Job: hold a xenon flash lamp and its lens in line with an optical block, and shield the rest of the instrument from the lamp's trigger pulses of several kilovolts.

Take the block's flat side as zero, on the beam's axis. The block has a 10 mm bore, 8.6 mm deep, with an M3 set screw 4 mm in. It is bonded to ground. The lens is 5 mm across, flat on one side, 2.2 mm thick; its curved face looks towards the block, and 3.5 mm of light must pass. The lamp is 19.5 mm in diameter and 24 mm long, with its front 4.5 mm from zero. Its trigger socket, 20.1 mm across and 16 mm long, follows directly and has to be gripped. A panel passes overhead: stay within 11.5 mm of the axis for the first 19 mm, and within 14 mm after that. The lamp gives off 2 W. Quantity 1,000 yearly.

Everything here is round and on one axis, so the barrel is turned from 6061 aluminium, which shields, carries off the 2 W and anodises. Lamp bore, lens seat and outside are cut in one chucking, which keeps socket and lens concentric.

The nose is 9.96 mm across and 8 mm long, for a close slide in the 10 mm bore; the shoulder behind it stops on the block. The barrel shields only if it is grounded through the block, and anodised all over it would be insulated. So the outside of the nose is masked before anodising, and the block's designer is asked to mask the M3 thread of its set screw as well: the screw then joins bare metal to bare metal. The lens lies in a 5.1 mm seat, with its curved face on the edge of the 3.5 mm light hole. Optical epoxy at its rim, out of the beam, holds it there.

The lamp's bore is 20.2 mm. Under the panel the outside is 22.2 mm for 20 mm of length, which leaves a 1 mm wall and keeps within the 11.5 mm radius. That is too thin for a thread, so the barrel then steps up to 27 mm. An M3 set screw in this 3.4 mm wall, 34 mm from zero, grips the socket and not the glass lamp.

The model, in FreeCAD:

```python
"""Lamp barrel. Shields the lamp and carries its lens; the nose points to -z"""

import FreeCAD as App
import Part
from FreeCAD import Vector

APERTURE = 3.5
LENS_SEAT = 5.1  # optical epoxy at the lens's rim, out of the beam
NOSE_D = 10  # the block's bore; mask the nose's outside before anodising, as the set screw grounds the barrel there
NOSE_L = 8
BARREL_D = 27
BARREL_L = 40
LAMP_D = 20
BARREL_WEB = 4
BARREL_SCREW = 34
WAIST_D, WAIST_L = 22.2, 20  # slim where the barrel passes under the panel


def turned(*profile):
    """A round piece about z from its half section of (radius, z)."""
    points = [Vector(x, 0, z) for x, z in profile]
    face = Part.Face(Part.makePolygon(points + points[:1]))
    return face.revolve(Vector(0, 0, 0), Vector(0, 0, 1), 360)


def bore(at, way, *steps):
    """A stepped hole from at along way; steps are (diameter, depth)."""
    return [Part.makeCylinder(d / 2, depth, at, way) for d, depth in steps]


r, seat = NOSE_D / 2 - 0.02, BARREL_WEB - 2.5
body = turned((APERTURE / 2, -NOSE_L), (r - 0.5, -NOSE_L), (r, 0.5 - NOSE_L), (r, 0), (WAIST_D / 2, 0), (WAIST_D / 2, WAIST_L), (BARREL_D / 2, WAIST_L),
              (BARREL_D / 2, BARREL_L), (LAMP_D / 2 + 0.1, BARREL_L), (LAMP_D / 2 + 0.1, BARREL_WEB), (LENS_SEAT / 2, BARREL_WEB), (LENS_SEAT / 2, seat), (APERTURE / 2, seat))
barrel = body.cut(bore(Vector(0, 0, BARREL_SCREW), Vector(0, -1, 0), (3, BARREL_D)))

result = barrel
Part.show(result)
```
